Warm air leaves a patrol robot through an opening in its right flank. This panel fills the opening, lets the air out and gives the flank its finned look. Datum: the robot's middle, on the bumper's level ledge.

- Skin: 3 mm ABS, surface supplied. Corners of the opening, as outward / lengthwise / height: 262 / 326 ahead / -26; 198 / 92 ahead / 111, radius 90; 198 / 226 behind / 108, radius 40; 259 / 368 behind / -26. Edges are cut at 40° to the upright. The panel stands on the ledge and is joined for good.
- A rain trap sits against its back from 98 mm ahead to 58 mm behind, 2 to 84 mm up. Its floor meets the panel 4 mm up and must drain outward.
- Air: 20 m³/h.
- Sun, rain, knocks, -20 to 50 °C.
- 120 a year.

Thirty-one upright fins at 17 mm pitch leave gaps too narrow to fill and paint well. I mould the panel in ASA, coloured through, so scuffs don't show a second colour.

The mould opens at 40° to the upright, along the cut edges of the opening. Walls are 2.8 mm. Fins stand 14 mm proud and are 2 mm thick at the top of their crest. Draft of 0.7° a side thickens them to about 3 mm at the foot, so sink marks are likely there, on the hidden back. Roots have 0.7 mm radii against cracking.

Eight slots of 10 × 28 mm lie between the fins in front of the rain trap. Narrowed by the draft, they open about 2,000 mm² together, so 20 m³/h leaves at 2.8 m/s. Eight 7 mm holes, drilled after moulding, start level with the trap's floor and drain it. A 10 mm lip carries the bond under the skin.

The model, in build123d:

```python
"""Grille right. The opening's corners are given for the left flank: x outward, y to the rear, z up from the ground, with the ledge at 444.
The result is mirrored for the right flank and lies as it is moulded: origin on the ground in the robot's middle, x forward, z the way the mould opens."""

import math
from collections import namedtuple
from functools import cache
from build123d import *

LEDGE_Z = 444
SHELL_WALL = 3
BOND_GAP = 0.2
DOME = [
    (420, -358, 164, 253, -272, 324, 204, 372, 20),
    (460, -354, 147, 238, -232, 301, 185, 347, 25),
    (500, -340, 126, 222, -190, 274, 163, 323, 34),
    (550, -306, 98, 199, -131, 226, 133, 294, 42),
    (600, -222, 69, 159, -67, 172, 99, 258, 44),
    (635, -118, 45, 102, -12, 142, 66, 214, 32),
    (652, -48, 30, 62, 18, 130, 44, 180, 20),
]
TRIM_TILT = 40  # the side, nose and tail openings are routed at this angle to the upright
SIDE_OPENING = [(262, -326, 418, 0), (198, -92, 555, 90), (198, 226, 552, 40), (259, 368, 418, 0)]
NOSE_OPENING = [(-180, -366, 418, 0), (-88, -300, 555, 24), (88, -300, 555, 24), (180, -366, 418, 0)]
TAIL_OPENING = [(-130, 374, 418, 0), (-94, 272, 576, 20), (94, 272, 576, 20), (130, 374, 418, 0)]
FRAME_W, TRIM_GAP = 13, 0.8
TRIM_WALL, BOND_LIP, DRAFT = 2.8, 10, 0.7
FIN_FIRST, FIN_PITCH, FIN_COUNT, FIN_T, FIN_DEPTH = -226, 17, 31, 2, 14
GRILLE_R, GRILLE_ROOT_R = TRIM_WALL / 2, TRIM_WALL / 4  # inside corners behind the frame, and at the roots of fins and bonding lip
FIN_ARC = [(241, LEDGE_Z), (220, 498), (190, 545)]  # x, z of a fin's crest
VENT_Y, VENT_W, VENT_H, VENT_SLOT, VENT_UP, VENT_FLOOR = -20, 136, 28, 10, 144, 480  # air slots between the fins
NOSE_PANEL = [(-355, LEDGE_Z), (-303, 533)]  # y, z of the recessed panel's foot and top
BROW_H, BROW_SIDE = 20, 4
TAIL_PANEL = [(352, LEDGE_Z), (287, 545)]
DUCT_X = 160
SCUPPER_D = 7
SCUPPER_Z = 451.5
CUT = Mode.SUBTRACT


def sin(a):
    return math.sin(math.radians(a))


def cos(a):
    return math.cos(math.radians(a))


def tan(a):
    return math.tan(math.radians(a))


def both_sides(half):
    return half + [(-x, y) for x, y in reversed(half)]


def moved_in(points, by):
    """A convex polygon with its sides moved inward: all by one size, or each by its own."""
    pts = [Vector(*p[:2]) for p in points]
    n, turn = len(pts), 1 if (pts[1] - pts[0]).cross(pts[2] - pts[1]).Z > 0 else -1
    by = by if isinstance(by, (list, tuple)) else [by] * n
    inward = [Vector(0, 0, turn).cross(pts[(k + 1) % n] - pts[k]).normalized() for k in range(n)]
    out = []
    for k in range(n):
        a, b = inward[k - 1], inward[k]
        det = a.X * b.Y - a.Y * b.X
        out.append((pts[k].X + (by[k - 1] * b.Y - by[k] * a.Y) / det, pts[k].Y + (by[k] * a.X - by[k - 1] * b.X) / det))
    return out


def outline(points, radius=0.0, on=Plane.XY):
    """A face through the points on that plane; a third value is the radius of that corner."""
    face = Face(Wire.make_polygon([p[:2] for p in points]))
    for p in points:
        if r := (p[2] if len(p) > 2 else radius):
            face = face.fillet_2d(r, [face.vertices().sort_by_distance((*p[:2], 0))[0]])
    return on * (face if face.normal_at().Z > 0 else -face)


def prism(points, start, end, on=Plane.XY, radius=0.0, mode=Mode.ADD):
    """Extrudes an outline along the plane's normal, from start to end."""
    extrude(outline(points, radius, on.offset(start)), end - start, dir=on.z_dir, mode=mode)


def block(x, y, z, mode=Mode.ADD):
    """A box between two values on each axis."""
    add(Solid.make_box(abs(x[1] - x[0]), abs(y[1] - y[0]), abs(z[1] - z[0]), Plane((min(x), min(y), min(z)))), mode=mode)


def pegs(points, way, d, length, mode=Mode.ADD):
    add([Solid.make_cylinder(d / 2, length, Plane(p, z_dir=way)) for p in points], mode=mode)


def holes(points, way, d, depth):
    pegs(points, way, d, depth, CUT)


def curve(rows, t):
    """The row at t, on natural cubic splines through the rows; their first value is the running one."""
    ts, n = [r[0] for r in rows], len(rows)
    h = [b - a for a, b in zip(ts, ts[1:])]
    k = min(max(sum(t >= v for v in ts) - 1, 0), n - 2)
    a, b, out = (ts[k + 1] - t) / h[k], (t - ts[k]) / h[k], []
    for v in zip(*rows):
        m = [0.0] * n
        for _ in range(20):
            for i in range(1, n - 1):
                m[i] = (6 * ((v[i + 1] - v[i]) / h[i] - (v[i] - v[i - 1]) / h[i - 1]) - h[i - 1] * m[i - 1] - h[i] * m[i + 1]) / (2 * (h[i - 1] + h[i]))
        out.append(a * v[k] + b * v[k + 1] + ((a**3 - a) * m[k] + (b**3 - b) * m[k + 1]) * h[k] ** 2 / 6)
    return out


def spot(frame, *point):
    return tuple((frame * Pos(*point)).position)


def heading(frame, way):
    return tuple(round(v, 6) for v in (frame * Pos(*way)).position - frame.position)


def dome_points(z):
    """Points round the dome at that height: eight flats with blended corners."""
    _, front, front_x, side, front_corner, rear_corner, rear_x, rear, blend = curve(DOME, z)
    plan = [Vector(x, y, z) for x, y in both_sides([(front_x, front), (side, front_corner), (side, rear_corner), (rear_x, rear)])]
    net = []
    for a, b in zip(plan, plan[1:] + plan[:1]):
        share = 0.36 * math.tanh(blend / (b - a).length / 0.36)
        net += [a, a + (b - a) * share, (a + b) / 2, b + (a - b) * share]
    points = []
    for k in range(len(net)):
        p, q, r, s = (net[(k + i) % len(net)] for i in (-1, 0, 1, 2))
        points += [(p + q * 4 + r) / 6, (p + q * 23 + r * 23 + s) / 48]
    return points[28:] + points[:28]


@cache
def dome(wall):
    """The shell's dome, or the same a wall further in."""
    levels, contours = 14, []
    for k in range(levels):
        z = DOME[0][0] + (DOME[-1][0] - DOME[0][0]) * sin(60 * k / (levels - 1)) / sin(60)
        here, above, points = dome_points(z), dome_points(z + 0.1), []
        for j, p in enumerate(here):
            normal = (here[(j + 1) % len(here)] - here[j - 1]).cross(above[j] - p).normalized()
            flat = Vector(normal.X, normal.Y, 0)
            points.append(p - flat * (wall / flat.length**2))
        contours.append(Wire([Edge.make_spline(points, periodic=True, parameters=list(range(len(points) + 1)))]))
    return Solid.make_loft(contours)


SIDE_TRIM = Plane((0, 0, 0), (0, 1, 0), (sin(TRIM_TILT), 0, cos(TRIM_TILT)))
NOSE_TRIM = Plane((0, 0, 0), (1, 0, 0), (0, -sin(TRIM_TILT), cos(TRIM_TILT)))
TAIL_TRIM = Plane((0, 0, 0), (-1, 0, 0), (0, sin(TRIM_TILT), cos(TRIM_TILT)))


def opening_outline(rim, plane, side=0.0, top=0.0):
    """An opening of the shell, seen square to its plane, and narrowed at its sides and top."""
    points = moved_in([tuple(plane.to_local_coords(Vector(p[:3])))[:2] for p in rim], [side, top, side, 0])
    return outline([(*p, c[3] and max(c[3] - top, 4)) for p, c in zip(points, rim)], on=plane)


def opening(rim, plane, inset=0.0, draft=0.0):
    """What that opening takes away; with a draft it narrows outward."""
    heights = [plane.to_local_coords(Vector(p[:3])).Z for p in rim]
    side, top = inset if isinstance(inset, tuple) else (inset, inset)
    ends = [(h, (h - sum(heights) / 4) * tan(draft)) for h in (min(heights) - 45, max(heights) + 30)]
    low, high = (Pos(plane.z_dir * h) * opening_outline(rim, plane, side + more, top + more) for h, more in ends)
    return Solid.make_loft([low.outer_wire(), high.outer_wire()], True) if draft else Solid.extrude(low, plane.z_dir * (ends[1][0] - ends[0][0]))


def behind_fins(depth):
    """What lies that far and further behind the fins' crest."""
    return Solid.make_cylinder(FIN_CREST.radius - depth, 800, Plane(FIN_CREST.arc_center, z_dir=(0, 1, 0)))


def depth_behind_fins(point):
    return FIN_CREST.radius - math.hypot(point.X - FIN_CREST.arc_center.X, point.Z - FIN_CREST.arc_center.Z)


def panel_face(line):
    """The plane of an end panel's recess, from its foot and top in y and z."""
    (y0, z0), (y1, z1) = line
    end = math.copysign(1, y0)
    return Plane((0, y0, z0), (-end, 0, 0), (0, end * (z1 - z0), abs(y1 - y0))).location


def behind_panel(line):
    return lambda depth: panel_face(line) * Solid.make_box(600, 600, 300, Plane((-300, -300, -300 - depth)))


Trim = namedtuple("Trim", "rim plane frame behind")
SIDE = Trim(SIDE_OPENING, SIDE_TRIM, (FRAME_W, FRAME_W), lambda depth: behind_fins(FIN_DEPTH + depth))
NOSE = Trim(NOSE_OPENING, NOSE_TRIM, (BROW_SIDE, BROW_H), behind_panel(NOSE_PANEL))
TAIL = Trim(TAIL_OPENING, TAIL_TRIM, (BROW_SIDE, 14), behind_panel(TAIL_PANEL))
LIP_DEPTH = SHELL_WALL + BOND_GAP
FINS = [FIN_FIRST + k * FIN_PITCH for k in range(FIN_COUNT)]
VENTS = [y + FIN_PITCH / 2 for y in FINS if abs(y + FIN_PITCH / 2 - VENT_Y) < VENT_W / 2]
FIN_CREST = Edge.make_three_point_arc(*((x, -400, z) for x, z in FIN_ARC))
SCUPPER_X = FIN_CREST.arc_center.X + math.sqrt((FIN_CREST.radius - FIN_DEPTH) ** 2 - (SCUPPER_Z - FIN_CREST.arc_center.Z) ** 2)
SCUPPERS = [spot(SIDE_TRIM.location.inverse(), SCUPPER_X + 2, y, SCUPPER_Z) for y in VENTS]
SCUPPER_WAY = heading(SIDE_TRIM.location.inverse(), (-1, 0, 0))


def fins():
    """The grille's fins, thinner toward the mould's cavity."""
    crest = SIDE_TRIM.to_local_coords(Vector(FIN_ARC[-1][0], 0, FIN_ARC[-1][1])).Z
    wedge = [(FIN_T / 2 + (crest - h) * tan(DRAFT), h) for h in (crest - 80, crest + 10)]
    with BuildPart() as comb:
        for y in FINS:
            prism([(y + u, h) for u, h in both_sides(wedge)], -260, -60, Plane(SIDE_TRIM.origin, SIDE_TRIM.x_dir, -SIDE_TRIM.y_dir))
        add(behind_fins(0), mode=Mode.INTERSECT)
        add(dome(1), mode=Mode.INTERSECT)
    return comb.part


def frame_edges(face):
    """The edges of a face that run round the grille's frame."""
    return [e for e in face.edges() if (e @ 0.5).Z > LEDGE_Z and (e @ 0.5).X > DUCT_X]


@cache
def under_trim(name, wall):
    """What lies under a trim panel's outer face, or a wall further in."""
    trim = TRIMS[name]
    with BuildPart() as recess:
        add(opening(trim.rim, trim.plane, tuple(w - wall for w in trim.frame), -DRAFT))
        block((-400, 400), (-500, 500), (0, LEDGE_Z + TRIM_WALL - 2 * wall), CUT)
        add(trim.behind(wall), mode=CUT)
        if name == "side" and not wall:
            add(fins(), mode=CUT)
            fillet([e for e in recess.edges() if max(map(depth_behind_fins, e.vertices())) > FIN_DEPTH - 0.1], GRILLE_ROOT_R)
    with BuildPart() as body:
        add(opening(trim.rim, trim.plane, TRIM_GAP + wall, DRAFT))
        add(dome(wall), mode=Mode.INTERSECT)
        add(dome(LIP_DEPTH + wall))
        add(recess.part, mode=CUT)
        if name == "side" and wall:
            fillet(frame_edges(max(body.faces().filter_by(GeomType.BSPLINE), key=lambda f: f.bounding_box().max.X)), GRILLE_R)
        elif name == "side":
            fillet(frame_edges(body.faces().sort_by(SortBy.AREA)[-1]), GRILLE_ROOT_R)
    return body.part


TRIMS = {"side": SIDE, "nose": NOSE, "tail": TAIL}


@cache
def trim_panel(name):
    trim = TRIMS[name]
    with BuildPart() as panel:
        add(opening(trim.rim, trim.plane, -BOND_LIP))
        split(bisect_by=Plane.XY.offset(LEDGE_Z))
        add(under_trim(name, 0), mode=Mode.INTERSECT)
        add(under_trim(name, TRIM_WALL), mode=CUT)
    return panel.part


def moulded_grille():
    """x runs along the robot, z the way the mould opens."""
    with BuildPart() as grille:
        add(SIDE_TRIM.to_local_coords(trim_panel("side")))
        with BuildSketch(Plane.XY.offset(VENT_FLOOR)):
            with Locations(*[(y, VENT_UP) for y in VENTS]):
                RectangleRounded(VENT_SLOT, VENT_H, 3)
        extrude(amount=50, taper=DRAFT, mode=CUT)
    return grille.part


def make_grille_left():
    with BuildPart() as grille:
        add(moulded_grille())
        holes(SCUPPERS, SCUPPER_WAY, SCUPPER_D, TRIM_WALL + 4)  # they drain the air duct to the outside
    return grille.part


with BuildPart() as grille:
    add(make_grille_left())
    mirror(about=Plane.YZ, mode=Mode.REPLACE)

result = grille.part
```
